- Carries the steel lock pin of a clamp jaw and moves it in and out of the bar.
- Datum: pin axis, z up from the bar's middle plane; bar along x, 18 mm wide.
- It moves 8 mm down from rest in a 34 mm bore. At rest it bears up against a 13 mm round guide ending at z -13.5.
- Lock pin: 6 mm shank pointing up, head 9 x 1.6 mm with its underside at z -16.6. It must neither turn loose nor pull out.
- Two legs of the push button end at z -13.5, at (0, ±12.2), with pilot holes for 2.2 mm screws.
- A knob's 3 mm feet push down at z 5.6, at ±(4.5, 11.1). The jaw is open there for x 2.9 mm past the centre on one side and 6.9 mm on the other, and y 8 to 15.2.
- Thumb pushes of some tens of newtons; spring return up to 14 N.
- 100,000 a year.

The pin must stay square to the plate through every push, so I mould ABS round its head. About 1.5 mm of plastic lies above and below the head, inside a 14 mm boss. No press fit or glue is needed.

The plate is a disc, 33.3 mm across and 4.5 mm thick. It is cored from above to a 2.5 mm floor, with bosses left round the pin, screws and rods, so that less of it is thick enough to sink.

Two 4 mm rods rise 18.5 mm beside the bar to z 5, where the knob's feet meet them. They let a push on the knob reach the plate directly, below the bar. Their taper gives the mould its draft and opens the gap to the bar as they rise.

Screw heads sit in 4.6 mm recesses, 2 mm deep, on the outside. A flat on the rim, 0.4 mm deep, keeps the gate's stub clear of the bore.

CAD program (FreeCAD, mm):

```python
"""Pin plate."""

import FreeCAD as App
import Part
from FreeCAD import Vector
from math import cos, radians, sin, tan

CORE_DRAFT, EDGE_R = 0.6, 0.6  # draft on cores, ribs and slides
GATE_ROOM = 0.4  # added to the play where a gate's vestige, up to 0.5 high, faces another piece
SLEEVE_HALF = 5
GUIDE_D = 13
GUIDE_Z = -13.5
BUTTON_D = 33.3
BUTTON_TOP = 18
BUTTON_WALL = 2
GATE_FLAT = BUTTON_D / 2 - GATE_ROOM
LEG_Y = 12.2
LEG_D = 5
PLATE_SCREW_Z = -16
FOOT_R = 12
FOOT_TURN = -22
ROD_D = 4
PIN_D, PIN_L, PIN_HEAD_D, PIN_HEAD_H, PIN_Z = 6, 21.8, 9, 1.6, -16.6
LEGS = [(0, LEG_Y), (0, -LEG_Y)]


def post(d, z0, z1, at=(0, 0), edge=0):
    """A round boss or a cored hole."""
    height = abs(z1 - z0)
    feature = Part.makeCone(
        d / 2,
        d / 2 - height * tan(radians(CORE_DRAFT)),
        height,
        Vector(at[0], at[1], z0),
        Vector(0, 0, 1 if z1 > z0 else -1),
    )
    if edge:
        rim = [e for e in feature.Edges if abs(e.CenterOfMass.z - z1) < 1e-5]
        feature = feature.makeFillet(edge, rim)
    return feature


def around(radius, turn, count=2):
    """Places evenly round the z axis."""
    return [(radius * cos(radians(turn + k * 360 / count)), radius * sin(radians(turn + k * 360 / count))) for k in range(count)]


def disc(z0, z1):
    """The plate's blank. A flat on its rim keeps the gate's vestige off the jaw's bore"""
    draft = abs(z1 - z0) * tan(radians(CORE_DRAFT))
    profile = Part.makePolygon([
        Vector(-BUTTON_D, -BUTTON_D, z0),
        Vector(GATE_FLAT, -BUTTON_D, z0),
        Vector(GATE_FLAT - draft, -BUTTON_D, z1),
        Vector(-BUTTON_D, -BUTTON_D, z1),
        Vector(-BUTTON_D, -BUTTON_D, z0),
    ])
    flat = Part.Face(profile).extrude(Vector(0, 2 * BUTTON_D, 0))
    return post(BUTTON_D, z0, z1, edge=1).common(flat)


def make_lock_pin():
    head = Part.makeCylinder(PIN_HEAD_D / 2, PIN_HEAD_H)
    head = head.makeFillet(0.3, [e for e in head.Edges if isinstance(e.Curve, Part.Circle)])
    return head.fuse(Part.makeCylinder(PIN_D / 2, PIN_L)).removeSplitter()


rods = around(FOOT_R, FOOT_TURN + 90)

recess = post(BUTTON_D - 2 * BUTTON_WALL, GUIDE_Z + 1, 2.5 - BUTTON_TOP, edge=EDGE_R)
recess = recess.cut(post(GUIDE_D + 1, -BUTTON_TOP, GUIDE_Z + 1))
for at in LEGS + rods:
    recess = recess.cut(post(1.5 * LEG_D, -BUTTON_TOP, GUIDE_Z + 1, at))

plate = disc(GUIDE_Z, -BUTTON_TOP).cut(recess)
for at in rods:
    plate = plate.fuse(post(ROD_D, GUIDE_Z, SLEEVE_HALF, at))  # they rise beside the bar to the knob's feet
plate = plate.cut(make_lock_pin().translated(Vector(0, 0, PIN_Z)))
for x, y in LEGS:
    bottom = Vector(x, y, -BUTTON_TOP)
    plate = plate.cut(Part.makeCylinder(2.4 / 2, BUTTON_TOP, bottom))
    plate = plate.cut(Part.makeCylinder(4.6 / 2, BUTTON_TOP + PLATE_SCREW_Z, bottom))

result = plate.removeSplitter()
Part.show(result)
```
